A toy robot's right forearm is a hollow gun barrel in two halves, and this is the half away from the body. Measure from the elbow's axis and the flat seam between the halves, with the arm hanging. The upper arm ends in a round tongue, 12.2 mm across, which reaches 2.4 mm into this half and 2.1 mm into the other; its hole is 4.6 mm. A stop on the tongue, 8.4 mm behind the axis and 2.4 mm below it, should halt the arm at a bend of 6 degrees. A shield has two bosses for 2.2 mm tapping screws, ending 9.8 mm from the seam, 3.6 mm behind the axis and 10.4 and 33.2 mm below it. A muzzle with a 14.9 mm socket goes on from 37.6 to 41.4 mm below. Children bend the elbow against 0.1 N m of friction. The need is 100,000 a year.

This half does the joining: it carries the elbow's pivot, the shield and the threads for the other half. ABS at 1.3 mm wall is tough, glues well to the muzzle, and moulds straight off the seam.

The barrel is 17.6 mm across. It steps down to 14.8 mm at the end, to enter the muzzle's socket. At the top, a 12.6 mm ear lies beside the tongue, its face 2.4 mm back from the seam.

The pivot is 4.4 mm across and moulded on. It runs through the tongue and 4 mm past the seam, so the elbow's screw seats on its end and can't clamp the joint. Posing then doesn't loosen the screw. A heel behind the ear meets the tongue's stop at 6 degrees.

Two seats for the shield stand proud of the barrel, out to 9.8 mm. Their screws go in from inside, before the halves close, so no heads show. Each has a 2 mm floor under the head. Two more bosses, 14.5 and 33.2 mm below the elbow, take the screws from the other half.

The part in CadQuery (millimetres):

```python
"""Cannon outer."""

import math
import cadquery as cq

DRAFT = 1  # degrees, on bosses, ribs and wells
BORE_TAPER = 0.01  # of deep holes, a side
SCREW_PILOT = 1.8  # for tapping screws 2.2
SCREW_CLEAR = 2.4
SCREW_WELL = 4.7  # for the head
SCREW_BOSS = 4.4
WELL_WALL = 1.1
X = cq.Vector(1, 0, 0)


def box(u0, u1, v0, v1):
    return [(u0, v0), (u1, v0), (u1, v1), (u0, v1)]


RIGHT_BEND = 6
THIN = 1.3  # walls of the smaller shells
ELBOW_STOP = (8.4, -2.4)  # y, z from the elbow where the straight arm stops
EAR_D, TONGUE, ELBOW_PIVOT = 12.6, 2.4, 4.4
EAR_X = 7.6
BARREL = [(0, -3.2), (4.2, -3.4), (4.7, -5.1), (7.6, -7.4), (8.8, -9), (8.8, -37.4), (7.4, -37.5), (7.4, -41), (4, -41.1), (0, -41.1)]  # r, z
BARREL_BLOCKS = [(-9.4, -19, 3.4, 0.8), (-20.4, -27, 3, 1), (-28.4, -37, 2.4, 0.7)]  # from, to, half width, height
BARREL_STRIPS = [box(-7.4, -4.6, -31, -18.6), box(4.6, 7.4, -31, -18.6), box(-7.2, -4.4, -17, -15.4)]
BARREL_FINS = (-36.6, -34.4, -32.2)
CANNON_SCREWS = [(0.2, -14.5), (-2, -33.2)]
DOOR_SEAT, RIGHT_DOOR_SCREWS = 9.8, [(3.6, -10.4), (3.6, -33.2)]
RIGHT_DOOR_FLOOR = 2  # under the heads; it keeps the screws' points off the skin of the flatter right shield


def drawn_in(outline, by):
    """The outline with each side moved inward; by: one distance, or one a side, starting after the first point."""
    n = len(outline)
    by = by if isinstance(by, (list, tuple)) else [by] * n
    sides = [(outline[(i + 1) % n][0] - p[0], outline[(i + 1) % n][1] - p[1]) for i, p in enumerate(outline)]
    hand = math.copysign(1, sum(p[0] * s[1] - p[1] * s[0] for p, s in zip(outline, sides)))
    normals = [(-hand * dv / math.hypot(du, dv), hand * du / math.hypot(du, dv)) for du, dv in sides]
    out = []
    for i, p in enumerate(outline):
        (a, b), (c, d), e, f = normals[i - 1], normals[i], by[i - 1], by[i]
        det = a * d - b * c
        du, dv = ((e * d - b * f) / det, (a * f - e * c) / det) if abs(det) > 0.02 else (c * f, d * f)
        out.append((p[0] + du, p[1] + dv))
    return out


def prism(a, b, outline, lean):
    """An outline (y, z) at x = a, carried to x = b; its sides lean in by so many degrees (out, if negative)."""
    end = drawn_in(outline, abs(b - a) * math.tan(math.radians(lean)))
    return (
        cq.Workplane("YZ", origin=(a, 0, 0))
        .polyline(outline).close()
        .workplane(offset=b - a)
        .polyline(end).close()
        .loft(ruled=True)
    )


def pin(at, way, d, length, lean=DRAFT):
    """A round pin, d across where it starts; it narrows as it goes (widens, if lean is negative)."""
    end = d / 2 - length * math.tan(math.radians(lean))
    return cq.Workplane(obj=cq.Solid.makeCone(d / 2, end, length, cq.Vector(*at), way))


def turned(profile, at=(0, 0, 0)):
    """A profile (r, height) turned about an axis that runs outward, along -x."""
    return (
        cq.Workplane("XZ", origin=at)
        .polyline([(-h, -r) for r, h in profile]).close()
        .revolve(360, (0, 0), (1, 0))
    )


def pilot(at, depth):
    """The bore for a tapping screw."""
    return turned([(0, -0.5), (1.15, -0.5), (1.15, 0), (SCREW_PILOT / 2, 0.3), (SCREW_PILOT / 2 - depth * BORE_TAPER, depth), (0, depth)], at)


def ear(depth=0.0):
    r, start = EAR_D / 2 - depth, -1 if depth else 0
    return turned([(0, start), (r, start), (r - 0.15, EAR_X - depth - 0.8), (r - 0.9, EAR_X - depth), (0, EAR_X - depth)])


def elbow_heel(bend):
    """Meets the tooth on the upper arm's tongue when the arm is straightened to that bend."""
    reach, level = ELBOW_STOP
    c, s = math.cos(math.radians(bend)), math.sin(math.radians(bend))
    face = [(y * c - level * s, y * s + level * c) for y in (5, reach)]
    return cq.Workplane("YZ").polyline([*face, (reach, -8.6), (5, -8.6)]).close().extrude(-TONGUE)


def barrel(depth=0.0):
    """The cannon's whole round body, at a depth under its skin."""
    profile = drawn_in(BARREL, [depth] * (len(BARREL) - 1) + [0])
    return cq.Workplane("XZ").polyline(profile).close().revolve(360, (0, 0), (0, 1))


# the outer half, with its ear and what stands on the skin
half = cq.Workplane("XY").box(12, 24, 50, centered=(False, True, False)).translate((-12, 0, -50))
part = barrel().intersect(half).union(ear()).union(elbow_heel(RIGHT_BEND))
for a, b, w, h in BARREL_BLOCKS:
    for s in (1, -1):
        part = part.union(prism(0, -w, box(s * 7, s * (8.8 + h), a, b), 3))
strip_form = cq.Workplane("XY", origin=(0, 0, -36)).circle(9.4).extrude(26)
for outline in BARREL_STRIPS:
    part = part.union(prism(-3, -11, outline, 1).intersect(strip_form))
for z in BARREL_FINS:
    part = part.union(prism(0, -2.4, box(8.4, 10.4, z, z + 1), 4))

# hollow, open at the mouth
barrel_mouth = cq.Workplane("XY", origin=(0, 0, -42)).circle(4.5).extrude(4)
part = part.cut(barrel(THIN)).cut(ear(THIN)).cut(barrel_mouth)

# the slot for the tongue, and the ear's pivot
part = part.cut(pin((-TONGUE, 0, 0), X, EAR_D + 0.6, TONGUE + 1, -DRAFT))
part = part.cut(prism(-TONGUE, 1, box(-9, 9, -1, 9), -DRAFT))
part = part.union(pin((-TONGUE, 0, 0), -X, SCREW_WELL + 2 * WELL_WALL + 0.6, EAR_X - TONGUE - 0.7, -DRAFT))
elbow_seat = TONGUE + 1.6
part = part.union(pin((-TONGUE, 0, 0), X, ELBOW_PIVOT, TONGUE + elbow_seat, 0.5))  # the screw seats on its end
part = part.cut(pilot((elbow_seat, 0, 0), 10))

# the seats of the shield
for at in RIGHT_DOOR_SCREWS:
    part = part.union(pin((-DOOR_SEAT, *at), X, SCREW_WELL + 2 * WELL_WALL, 4.3, -DRAFT))
for at in RIGHT_DOOR_SCREWS:
    part = part.cut(pin((-DOOR_SEAT + RIGHT_DOOR_FLOOR, *at), X, SCREW_WELL, 8, -0.7))
part = part.cut(
    cq.Workplane("YZ", origin=(-DOOR_SEAT - 0.3, 0, 0))
    .pushPoints(RIGHT_DOOR_SCREWS)
    .circle(SCREW_CLEAR / 2)
    .extrude(RIGHT_DOOR_FLOOR + 0.6)
)

# bosses for the threads, cored down to the wall
for at in CANNON_SCREWS:
    part = part.union(pin((0, *at), -X, SCREW_BOSS, 24, -0.7).intersect(barrel(0.7)))
for at in CANNON_SCREWS:
    part = part.cut(pilot((0, *at), 12).intersect(barrel(1.1)))

result = part
```
